- Links the shoulder and elbow joints of a small robot arm, whose port faces lie 174 mm apart. Datum: shoulder port face.
- Shoulder port: Ø90 face, Ø64 bore, eight M4 threads on Ø75.5 from 22.5°, and a Ø3 dowel standing 3 mm out at 11.25°. It is closed behind, so screws come from the tube's side.
- Elbow end: a Ø82.97 plug, 28 long, enters the tube. It has M4 side threads 7 and 21 mm from the elbow's face, at 125, 180 and 235°, for countersunk screws that must not stand out.
- Three loose wires pass through in a Ø55 coil.
- Peak load: 100 N m bending, 100 N m twist.
- Outside flush with the Ø90 joints. 1,500 a year.

The shoulder screws can only be driven from inside, so the tube has an inside flange at the near end and stays open at the far end, where a long key goes in. The flange is 8 mm thick, with a Ø63.95 register 3 mm long and a Ø60 opening for the wires.

The bore is Ø83. It passes the M4 heads, which reach to Ø82.5, and fits the elbow's plug with 0.03 mm of play. That leaves a 3.5 mm wall, with about 1 mm under each countersink; the screw heads sit 0.3 mm below the surface. At 100 N m of bending or of twist the nominal stress through a row of countersinks stays under 7 MPa, so 6061 is ample.

A plain cylinder needs no die. I turn and bore it from both ends, drill the flange on the mill and the side holes in a jig.

The part in CadQuery (millimetres):

```python
"""Upper arm tube."""

import math
import cadquery as cq

UPPER_ARM = 280
SPIGOT_PLAY = 0.05  # off the spigot
LEAD = 0.5  # lead-in chamfer
EDGE = 0.3  # broken edge
CLEAR = {2.5: 2.9, 3: 3.4, 4: 4.5, 5: 5.5, 6: 6.6}
CONE_HEAD = {3: 6.72, 4: 8.96}  # ISO 10642
DOWEL_ANGLE = 11.25
DOWEL_SLIP, DOWEL_ROOM = 3.02, 4  # the hole that slips over it
PORT_SCREWS, PORT_START = 8, 22.5
PORT_FLOOR = 8
SPIGOT = 3

# Large joint
od = 90
port = 53  # crossing of the axes to the side port's face
port_bore = 64
port_pcd = 75.5
port_m = 4

TUBE_WALL = 3.5
LINK_FAN = 55
LINK_SINK = 0.3
LINK_L, LINK_SIDE = 28, 180  # length of the plug in the tube's far end, and the side that its screws fan about
UPPER_TUBE = UPPER_ARM - 2 * port


def chamfered(points):
    """Corners (r, z) of an outline; a third number breaks that corner by so much."""
    out = []
    for k, (r, z, *size) in enumerate(points):
        for other in (points[k - 1], points[(k + 1) % len(points)]) if size else ():
            share = size[0] / math.dist((r, z), other[:2])
            out.append((r + (other[0] - r) * share, z + (other[1] - z) * share))
        if not size:
            out.append((r, z))
    return out


def radial(radius, angle):
    """The plane that looks outward from the z axis; its x runs along z."""
    a = math.radians(angle)
    way = cq.Vector(math.cos(a), math.sin(a), 0)
    return cq.Plane(origin=way * radius, xDir=(0, 0, 1), normal=way)


def link_tube_outline(length):
    r, spigot, mouth, room = od / 2, (port_bore - SPIGOT_PLAY) / 2, port_bore / 2 - 2, od / 2 - TUBE_WALL
    return [(room, PORT_FLOOR), (mouth, PORT_FLOOR), (mouth, -SPIGOT, LEAD), (spigot, -SPIGOT, LEAD), (spigot, 0), (r, 0, EDGE),
            (r, length, EDGE), (room, length, LEAD)]


length = UPPER_TUBE

tube = (
    cq.Workplane("XZ")
    .polyline(chamfered(link_tube_outline(length)))
    .close()
    .revolve(360, (0, 0, 0), (0, 1, 0))
)

screw_holes = (
    cq.Workplane("XY")
    .polarArray(port_pcd / 2, PORT_START, 360, PORT_SCREWS)
    .circle(CLEAR[port_m] / 2)
    .extrude(PORT_FLOOR)
)
dowel_hole = (
    cq.Workplane("XY")
    .polarArray(port_pcd / 2, DOWEL_ANGLE, 360, 1)
    .circle(DOWEL_SLIP / 2)
    .extrude(DOWEL_ROOM)
)
tube = tube.cut(screw_holes).cut(dowel_hole)

# Two rows of three
rows = [length - round(LINK_L * share) for share in (0.25, 0.75)]
for side in (-1, 0, 1):
    tube = (
        tube.copyWorkplane(cq.Workplane(radial(od / 2, LINK_SIDE + side * LINK_FAN)))
        .pushPoints([(z, 0) for z in rows])
        .cskHole(CLEAR[port_m], CONE_HEAD[port_m] + 2 * LINK_SINK, 90, TUBE_WALL + 1)
    )

result = tube
```
